The outer end of a right-hand propulsion screw: it meets stones first and must be replaceable alone.

- z = 0 is the end face of the shell behind it; z runs outboard.
- Shell: 100 mm core and two opposite blades, 150 mm over the crests, right-hand, lead 168 mm. Carried on to z = 34, they lie along the line of the two drive screws. A soft O-ring behind the shell presses it against the tip and lets it give way.
- Drive cap and drum inside: 80 mm across to z = 38, a cone to 60 mm at z = 48, then 60 mm to a flat end at z = 72, with a 5 mm chamfer.
- Two radial shoulder screws, 7.9 mm across, stand 9.5 mm out of the 60 mm nose at z = 55.
- Two dowels, 4 mm, stand 10 mm out of the shell, 45 mm from the axis, square to the drive screws. Their spacing may vary by 0.12 mm.
- Loads: 8 N m; 300 N from a stone at z = 55.
- Sand, ice and water. 4 a year.

Stones decide the shape. The blades don't stop at a cone; they run across the nose and taper to a chisel edge 64 mm wide at z = 128, so the tip can bite and climb. The core shrinks under them to almost nothing. Powder-printed PA12 suits this form and these few pieces, and it takes knocks.

The room inside follows the cap, with 0.2 mm round its cylinders and about 0.4 mm at its cone. A ledge outside 42 mm diameter stops on the cap's flat end, which lines up the screw holes. Beyond it a cone closes the room and takes some nylon out of the nose, though 35 mm of it stays solid ahead of the cone's point.

Both drive holes are reamed to 8 mm. At about 35 mm radius each shoulder carries 8 / 0.035 / 2 = 114 N, roughly 1.7 MPa in the nylon. The holes for the dowels are 4.2 mm, which takes their error in spacing; a tight fit in both pieces could jam. Of the 0.2 mm play that leaves 0.08 mm for the tip's own holes, and printed PA12 keeps only to about 0.3 mm over their 90 mm. So they must be printed at 3.6 mm and drilled to 4.2 mm through a jig. The thin blade edge at the joint is cut back to a 1 mm land.

CAD program (FreeCAD, mm):

```python
"""Right-hand tip. The shell's end face, z = 0 in the brief, is at z = 178 here."""

import math
import FreeCAD as App
import Part
from FreeCAD import Vector

BLADE_R = 75
CORE_R = 50
LEAD = 168
SPLIT = 178
NOSE = 306
RUN_OUT = (22, 64)  # inboard of the tip, the shell's blades rise to their full height between these
NOSE_BLADE_R, NOSE_CORE_R = 32, 4
BLADE_LEVEL = 212  # here the blades lie along the tip's screws
BLADE_ROOT, BLADE_CREST, BLADE_BLEND = 8.5, 0.075, 13  # across the axis: half width at the root, at the crest (of its radius), root fillet
SLIP = 0.4  # printed bores over the drum, on the diameter
TRIM_LINE, TRIM_DEPTH = [(77, 2), (54, 8), (49, 16)], 3  # along a blade and to its side: at the split its feather edge is cut back to a land of 1
DOWEL_L = 20
DOWEL_R = 45
TIP_DOWEL_HOLE = 4.2  # takes the error in the pitch of the two dowels
TIP_SCREW_Z, TIP_HOLE = 233, 8  # two headless shoulder screws carry the tip in reamed holes, and a hexagon key backs them out
TIP_STOP_D = 42  # a ledge outside this meets the drive cap's end when the holes are in line
EDGE = 0.5  # the dowel holes are so much deeper than the dowels reach
DRUM_D = 80
NOSE_D, DRIVE_CONE, DRIVE_END, NOSE_CHAMFER = 60, (216, 226), 250, 5


def turned(outside, inside):
    """The solid turned between an outside and an inside outline."""
    points = [Vector(d / 2, 0, z) for d, z in outside + inside[::-1]]
    section = Part.Face(Part.makePolygon(points + points[:1]))
    return section.revolve(Vector(0, 0, 0), Vector(0, 0, 1), 360)


def screw_radii(z):
    """Radius of the core and of the blades' crest."""
    rise = min(max((z - RUN_OUT[0]) / (RUN_OUT[1] - RUN_OUT[0]), 0), 1)
    taper = max(z - SPLIT, 0) / (NOSE - SPLIT)
    low = CORE_R + 1
    crest = low + (BLADE_R - low) * rise * rise * (3 - 2 * rise) - (BLADE_R - NOSE_BLADE_R) * taper ** 1.5
    return CORE_R - (CORE_R - NOSE_CORE_R) * taper ** 2, crest


def blade_plane(z, hand):
    """Across the screw at z, with x along the blades."""
    return App.Placement(Vector(0, 0, z), App.Rotation(Vector(0, 0, 1), hand * 360 * (z - BLADE_LEVEL) / LEAD))


def screw_section(z, hand):
    """The cut across the screw at z: the core with two blades, each blended in at its root."""
    core, crest = screw_radii(z)
    top = math.asin(BLADE_CREST)
    root = math.atan(BLADE_ROOT / math.hypot(core, 0.6 * BLADE_ROOT))
    blend = min(root + BLADE_BLEND / core, 1.35)

    def polar(r, a, half):
        return Vector(half * r * math.cos(a), half * r * math.sin(a), 0)

    def flank(side, half):
        lead_in = 0.7 * (blend - root)
        return [polar(crest, side * top, half), polar(core + 0.1 * (crest - core), side * root, half),
                polar(core / math.cos(lead_in), side * (blend - lead_in), half), polar(core, side * blend, half)]

    def bezier(poles):
        curve = Part.BezierCurve()
        curve.setPoles(poles)
        return curve.toShape()

    edges = []
    for half in (1, -1):
        edges += [bezier(flank(-1, half)[::-1]), Part.Arc(*[polar(crest, a, half) for a in (-top, 0, top)]).toShape(),
                  bezier(flank(1, half)), Part.Arc(*[polar(core, a, half) for a in (blend, math.pi / 2, math.pi - blend)]).toShape()]
    section = Part.Wire(edges)
    section.Placement = blade_plane(z, hand)
    return section


def screw_sections(z0, z1, hand, step=4):
    return [screw_section(z, hand) for z in range(z0, z1 + 1, step)]


def blade_trim(hand, side):
    """The thin edge of both blades at the split, on one side of them."""
    points = [*TRIM_LINE, (TRIM_LINE[0][0], TRIM_LINE[-1][1])]
    trims = []
    for half in (1, -1):
        corners = [Vector(half * x, half * side * y, -TRIM_DEPTH) for x, y in points]
        trim = Part.Face(Part.makePolygon(corners + corners[:1])).extrude(Vector(0, 0, 2 * TRIM_DEPTH))
        trims.append(trim.transformed(blade_plane(SPLIT, hand).toMatrix()))
    return trims


TIP_HOLE_DEPTH = CORE_R - NOSE_D / 2 + 2
hand = 1

sections = screw_sections(SPLIT, NOSE, hand)
corner = NOSE_CHAMFER - SLIP
room = [(DRUM_D + SLIP + 2, SPLIT), (DRUM_D + SLIP, SPLIT + 1), (DRUM_D + SLIP, DRIVE_CONE[0] + SLIP), (NOSE_D + SLIP, DRIVE_CONE[1] + SLIP),
        (NOSE_D + SLIP, DRIVE_END - corner), (NOSE_D + SLIP - 2 * corner, DRIVE_END), (TIP_STOP_D, DRIVE_END),
        (0, DRIVE_END + TIP_STOP_D / 2)]  # beyond the stop a cone closes the room and takes some nylon out of the nose

tip = Part.makeLoft(sections, True, False, False, 8)
for trim in blade_trim(hand, -hand):
    tip = tip.cut(trim)
tip = tip.cut(turned(room, [(0, SPLIT)]))
for s in (-1, 1):
    tip = tip.cut(Part.makeCylinder(TIP_DOWEL_HOLE / 2, DOWEL_L / 2 + EDGE, Vector(0, s * DOWEL_R, SPLIT)))
for s in (1, -1):
    tip = tip.cut(Part.makeCylinder(TIP_HOLE / 2, TIP_HOLE_DEPTH, Vector(s * CORE_R, 0, TIP_SCREW_Z), Vector(-s, 0, 0)))

result = tip
Part.show(result)
```
